The dust bag of a cleaning robot is changed through an oval door in the front cover. The cleaner takes the door off with one hand, without tools, and puts it back without looking closely.

Datum: centre of the door's plane; u across, v up, depth inward, in mm.

- Opening: 235 × 244. The surrounding skin is gently curved, and the door continues it.
- Chamber mouth: flat, 22 deep. It carries a foam gasket, 5 thick and 9 wide, centred on a rounded rectangle of 181 × 184 with corners of 65. It seals when squeezed by about a third.
- On the mouth: steel discs, 12 × 1.5, at (±103, 28) and (0, -106); upright slots, 4.5 × 13.5, at (±103, -22).
- A reed switch behind the mouth at (-30, -106) must sense that the door is on.

The chamber runs at 5 kPa below the room. We build 3,000 a year.

Suction helps: 0.005 N/mm² over 29,700 mm² presses the door shut with 148 N. The fastening only has to hold it while the fan is off, so three 10 × 3 mm magnets on the steel discs are enough. They give about 36 N, against 8 N from the gasket.

The door is moulded in ABS with a 2.5 mm skin. A rim behind it ends 18.6 mm deep and squeezes the foam by 1.6 of its 5 mm. Two tapered keys reach 9 mm into the slots and turn the door onto its magnets. A fourth magnet, at (-22, -106), works the reed switch.

For the hand there is a dish, 86 mm across and 20 mm deep, round a 39 mm knob. That leaves about 21 mm for the fingers at half its depth.

The model, in build123d:

```python
"""Bag door, drawn about the datum: x is u, y is v, and z points outward, so depths are negative. HULL_ROWS and DOOR are in the machine's frame, with its front at -y and z up."""

import functools
import math
from build123d import *

ADD, CUT, KEEP = Mode.ADD, Mode.SUBTRACT, Mode.INTERSECT
UP = (0, 0, 1)
BOTH = (1, -1)


def sin(degrees):
    return math.sin(math.radians(degrees))


def cos(degrees):
    return math.cos(math.radians(degrees))


def tan(degrees):
    return math.tan(math.radians(degrees))


def pairs(*points):
    """Each point and its twin across the middle."""
    return [(s * p[0], *p[1:]) for p in points for s in BOTH]


THIN = 2.5
MAGNET_D, MAGNET_H = 10, 3
HULL_ROWS = ((270, 214.5, -223, 226, 1000, 84, 62), (410, 206, -201, 221, 900, 92, 62), (550, 192.5, -166, 211, 800, 100, 62))
DOOR_W = 233
DOOR_H = 242
DOOR_Y = -201
DOOR_Z = 411
DOOR_LEAN = 11.5
DISH_UP, DISH_D, DISH_DEPTH, DISH_BLEND, KNOB_D = 26, 86, 20, 3, 39
MOUTH_DEPTH = 22
GASKET_T = 5
GASKET_SQUEEZE = 1.6
STRIKE_T = 1.5
SEAL_LINE, DOOR_MAGNETS = (181, 184, 65), [*pairs((103, 28)), (0, -106)]
DOOR_KEYS, DOOR_KEY_W, DOOR_KEY_L = pairs((103, -22)), 13, 9
DOOR_FLAG = (-22, -106)


def facing(point, way, across=None):
    return Plane(origin=point, z_dir=way, x_dir=across or ((0, 1, 0) if abs(Vector(way).X) > 0.99 else (1, 0, 0)))


def level(z, x=0, y=0, way=UP):
    return facing((x, y, z), way)


def levels(z, points, way=UP):
    return [level(z, x, y, way) for x, y in points]


def each(planes):
    return planes if isinstance(planes, list) else [planes]


DOOR = facing((0, DOOR_Y, DOOR_Z), (0, -cos(DOOR_LEAN), sin(DOOR_LEAN)))


def outline(plane, points):
    """A polygon; a third number rounds its corner."""
    with BuildSketch(plane, mode=Mode.PRIVATE) as sketch:
        turn = sum(a[0] * b[1] - a[1] * b[0] for a, b in zip(points, [*points[1:], points[0]]))
        Polygon(*[p[:2] for p in (points if turn > 0 else points[::-1])], align=None)
        for u, v, radius in (p for p in points if len(p) > 2 and p[2] > 0):
            fillet(sketch.vertices().sort_by_distance((u, v, 0))[0], radius)
    return sketch.sketch


def rounded(plane, w, l, r):
    with BuildSketch(plane, mode=Mode.PRIVATE) as sketch:
        if r <= 0:
            Rectangle(w, l)
        elif 2 * r >= min(w, l) - 1e-6:
            SlotOverall(max(w, l), min(w, l), rotation=90 * (l > w))
        else:
            RectangleRounded(w, l, r)
    return sketch.sketch


def softened(solid, blends):
    """An upright solid with the rims of its foot and its head rounded."""
    for end, radius in zip((0, -1), blends):
        if radius:
            solid = solid.fillet(radius, solid.faces().sort_by(Axis.Z)[end].edges())
    return solid


def pad(planes, w, l, r, h, draft=0, mode=ADD, blends=()):
    """A rounded rectangle raised from each plane; it narrows by the draft, and blends round its foot and its head."""
    less = h * tan(draft)
    foot, head = rounded(Plane.XY, w, l, r), rounded(Plane.XY.offset(h), w - 2 * less, l - 2 * less, r and r - less)
    solid = Solid.make_loft([foot.wire(), head.wire()], True) if draft else Solid.extrude(foot.face(), (0, 0, h))
    add([softened(solid, blends).moved(p.location) for p in each(planes)], mode=mode)


def peg(planes, d, h, draft=0, mode=ADD):
    """A round boss raised from each plane; it narrows by the draft."""
    add([Solid.make_cone(d / 2, d / 2 - h * tan(draft), h, p) if draft else Solid.make_cylinder(d / 2, h, p) for p in each(planes)], mode=mode)


def bore(planes, d, depth, draft=0):
    peg(planes, d, depth, draft, CUT)


def turned(profile, plane=Plane.XY, mode=ADD):
    """A profile of (radius, height) revolved about the plane's normal."""
    revolve(outline(Plane(origin=plane.origin, x_dir=plane.x_dir, z_dir=-plane.y_dir), profile), Axis(plane.origin, plane.z_dir), mode=mode)


def plan(row, inset=0):
    """The body seen from above: a bowed front, straight sides and round corners."""
    z, front = row[0], row[2] + inset
    half, rear, bow, r1, r2 = (v - inset for v in (row[1], *row[3:]))
    swing = math.degrees(math.asin((half - r1) / (bow - r1)))
    x, y, shoulder = bow * sin(swing), front + bow * (1 - cos(swing)), front + bow - (bow - r1) * cos(swing)
    with BuildSketch(level(z), mode=Mode.PRIVATE) as sketch:
        with BuildLine():
            ThreePointArc((-x, y), (0, front), (x, y))
            for s in BOTH:
                RadiusArc((s * x, y), (s * half, shoulder), -s * r1)
                Line((s * half, shoulder), (s * half, rear - r2))
                RadiusArc((s * half, rear - r2), (s * (half - r2), rear), -s * r2)
            Line((half - r2, rear), (r2 - half, rear))
        make_face()
    return sketch.sketch


@functools.cache
def skin(rows, inset=0, heights=None, ruled=True):
    """A solid through rows; an inner one has an inset and heights of its own."""
    return Solid.make_loft([plan((z, *row[1:]), inset).wire() for z, row in zip(heights or [r[0] for r in rows], rows)], ruled)


def hull(inset=0):
    return skin(HULL_ROWS, inset, ruled=False)


def oval(plane, w, h):
    with BuildSketch(plane, mode=Mode.PRIVATE) as sketch:
        Ellipse(w / 2, h / 2)
    return sketch.sketch


def door_form(wall=0):
    """The shell's front with the finger dish and its knob, in the door's own frame."""
    rim, knob, floor = DISH_D / 2 + wall, KNOB_D / 2 - wall, -DISH_DEPTH - wall
    with BuildPart(mode=Mode.PRIVATE) as form:
        add(hull(wall).moved(DOOR.location.inverse()))
        turned([(0, -1.5 - wall), (knob, -1.5 - wall, 3.5 - wall), (knob + 1.5, floor, 2 + wall), (rim - 3, floor, 13 + wall), (rim + 0.5, 4), (0, 4)], level(0, 0, DISH_UP), CUT)
        fillet([edge for face in form.faces() for wire in face.inner_wires() if wire.length > math.pi * rim * 1.8 for edge in wire.edges()], DISH_BLEND - wall)
    return form.part


w, h, r = SEAL_LINE
lip, feet = level(GASKET_T - GASKET_SQUEEZE - MOUTH_DEPTH), levels(STRIKE_T - MOUTH_DEPTH, [*DOOR_MAGNETS, DOOR_FLAG])
with BuildPart() as part:
    loft([oval(level(-30), DOOR_W + 0.8, DOOR_H + 0.8), oval(level(5), DOOR_W - 0.4, DOOR_H - 0.4)], ruled=True)
    add(door_form(), mode=KEEP)
    add(door_form(THIN), mode=CUT)
    # Sealing rim, magnet cups and two tapered keys that turn the door onto its magnets
    with BuildPart():
        pad(lip, w + 1.4, h + 1.4, r + 0.7, 25, -0.6)
        pad(lip, w - 1.4, h - 1.4, r - 0.7, 25, 0.6, CUT)
        peg(feet, MAGNET_D + 2.8, 25, -0.6)
        bore(feet, MAGNET_D - 1, 25, 0.6)
        bore(feet, MAGNET_D + 0.1, MAGNET_H)
        for key in DOOR_KEYS:
            loft([rounded(level(z - MOUTH_DEPTH, *key), thick, wide, 0) for z, thick, wide in ((-DOOR_KEY_L, 1.4, 4), (-1, 1.6, DOOR_KEY_W), (20, 2, DOOR_KEY_W + 0.5))], ruled=True)
        add(door_form(1), mode=KEEP)

result = part.part
```
